A short shaft in a robot's wrist carries a mitre gear at one end and a spur gear near the other. All levels run from the point where the mitre gears' axes cross.

The mitre gear has a 20 mm bore, and its back is at 40 mm, with a 0.5 mm shim behind it to set the mesh. Its 20 teeth, of module 2.5 and 11 mm wide, press at a mean radius of 21.1 mm, at a level of 21.1 mm. A 6007 bearing, 35 × 62 × 14 mm, lies at 41 to 55 mm. Two lip seals for a 40 mm shaft run between 56 and 73 mm. The spur gear lies at 75 to 93 mm, and a 61904 bearing, 20 × 37 × 9 mm, at 95 to 104 mm. Both gears take keys of 6 × 6 × 16 mm. The shaft goes into the wrist with the 6007 and the mitre gear on it; the seals, the spur gear and the last bearing follow from the other end. The torque peaks at 56 N m and reverses often, at up to 1,150 rpm. Each wrist has two such shafts, one without seals, so 6,000 are needed a year.

The seals fix the largest diameter at 40 mm, so the shaft steps down both ways from there and every piece slides on from its own end. It is turned from 42CrMo4, and the seats are ground. The seal track is hardened so that the lips don't wear a groove.

The 20 mm end for the mitre gear is the weakest. Its keyway is 3.5 mm deep and leaves a core of 16.5 mm, which sees 16 × 56,000 / (π × 16.5³) = 64 MPa in torsion. The teeth also bend it. They press with 56,000 / 21.1 = 2,650 N, 16.4 mm from the keyway's end at 37.5 mm, which adds 32 × 2,650 × 16.4 / (π × 16.5³) = 99 MPa. Together that is √(99² + 3 × 64²) = 149 MPa, and the keyway's sharp end may double it to about 300 MPa. The steel must be quenched and tempered to 1,000 MPa, and then bears about 450 MPa in reversal. So the stress is low enough for reversing load.

The gear and its shim stop on the shoulder at 40.5 mm, so pressing the gear on doesn't load the bearing's balls. The spur gear's seat is 22.03 mm, a light press, and stops on the seal track's end at 75 mm. A shoulder at 95 mm locates the last bearing, and passes it the mitre gear's thrust. One shaft serves both places.

The seals go on over the edge at 75 mm, where a chamfer of only 0.4 mm, as on the other edges, could cut a lip. So this edge has a smooth chamfer at 30° to the axis, from 37 to 40 mm across and 2.6 mm long. That ends at 72.4 mm, clear of where the lips run.

The spur gear takes about 15 kN to press on, and the shaft then already stands in the wrist. From a press, the force would go through the balls of the 6007, which bear about 5 kN along the shaft. So the end at 104 mm has an M8 thread, 16 mm deep, by which the gear is drawn on, and the shaft itself takes the force.

At 95 mm, a 0.4 mm chamfer would leave the shoulder only 21.2 mm across. The rounded corner of the bearing's ring can reach as far, so the ring might find nothing to stop on. So this edge is broken by 0.1 mm at most, which leaves a step of 0.3 mm beyond the corner. The lead-in for the press is in the gear's bore.

The part in FreeCAD (millimetres):

```python
"""Spur shaft."""

import FreeCAD as App
import Part
from FreeCAD import Vector

X = Vector(1, 0, 0)
Z = Vector(0, 0, 1)
PRESS = 0.03        # on the diameter of a pressed shaft
GRIP = 0.02         # k5: under the 6007's inner ring and the mitre gear
FINE_GRIP = 0.012   # k5 too: under the 61904's inner ring
SHIM = 0.5          # drawn; each shim is chosen when its mesh is set
LEAD = 0.4          # lead-in chamfer


def keyway(d, level, width=6, length=16, depth=3.5):
    """A closed seat for a round-ended key, in a shaft along Z, on its +X side."""
    floor = d / 2 - depth
    r = width / 2
    low, high = level - length / 2, level + length / 2
    a, b = Vector(floor, -r, low + r), Vector(floor, -r, high - r)
    c, e = Vector(floor, r, high - r), Vector(floor, r, low + r)
    wire = Part.Wire([
        Part.LineSegment(a, b).toShape(),
        Part.Arc(b, Vector(floor, 0, high), c).toShape(),
        Part.LineSegment(c, e).toShape(),
        Part.Arc(e, Vector(floor, 0, low), a).toShape(),
    ])
    return Part.Face(wire).extrude(X * (2 * depth))


HEAD_LEFT = 95
SPUR_Y = (75, 93)
BEARINGS = {"6007": (35, 62, 14)}
J6_MITRE_BACK = 40
BODY_BEARING_Y = 41

SPUR_BORE = 22
SEAL_TRACK = (40, BODY_BEARING_Y + BEARINGS["6007"][2], SPUR_Y[0])
SHAFT_END = HEAD_LEFT + 9
SHAFT_EDGES = {SPUR_Y[0]: (2.6, 1.5),       # the seals' lips go on over this one: 30 degrees to the axis, from 37 across
               HEAD_LEFT: (0.1, 0.1)}       # at most, or the last bearing's ring may miss its shoulder
DRAW_THREAD = [(6.8, SHAFT_END - 18.5, SHAFT_END - 16), (8, SHAFT_END - 16, SHAFT_END)]     # M8, drawn at its full diameter, and its core hole; it draws the spur gear on

# Radii of the steps, from the mitre gear's end up
mitre_r = (20 + GRIP) / 2
bearing_r = (35 + GRIP) / 2
seal_r = SEAL_TRACK[0] / 2
spur_r = (SPUR_BORE + PRESS) / 2
end_r = (20 + FINE_GRIP) / 2
core_r, thread_r = (d / 2 for d, _, _ in DRAW_THREAD)

start = 19
shoulder = J6_MITRE_BACK + SHIM
seal_along, seal_across = SHAFT_EDGES[SPUR_Y[0]]
head_along, head_across = SHAFT_EDGES[HEAD_LEFT]

# (radius, level)
SPUR_SHAFT = [
    (0, start),
    (mitre_r - LEAD, start),
    (mitre_r, start + LEAD),
    (mitre_r, shoulder),
    (bearing_r - LEAD, shoulder),
    (bearing_r, shoulder + LEAD),
    (bearing_r, SEAL_TRACK[1]),
    (seal_r - LEAD, SEAL_TRACK[1]),
    (seal_r, SEAL_TRACK[1] + LEAD),
    (seal_r, SEAL_TRACK[2] - seal_along),
    (seal_r - seal_across, SEAL_TRACK[2]),
    (spur_r, SPUR_Y[0]),
    (spur_r, HEAD_LEFT - head_along),
    (spur_r - head_across, HEAD_LEFT),
    (end_r, HEAD_LEFT),
    (end_r, SHAFT_END - LEAD),
    (end_r - LEAD, SHAFT_END),
    (thread_r + LEAD, SHAFT_END),
    (thread_r, SHAFT_END - LEAD),
    (thread_r, DRAW_THREAD[1][1]),
    (core_r, DRAW_THREAD[0][2]),
    (core_r, DRAW_THREAD[0][1]),
    (0, DRAW_THREAD[0][1]),
]
SPUR_KEYS = [keyway(20, 29.5), keyway(SPUR_BORE, SPUR_Y[0] + 10)]

points = [Vector(r, 0, level) for r, level in SPUR_SHAFT]
shaft = Part.Face(Part.makePolygon(points + points[:1])).revolve(Vector(0, 0, 0), Z, 360)
for key in SPUR_KEYS:
    shaft = shaft.cut(key)

result = shaft
Part.show(result)
```
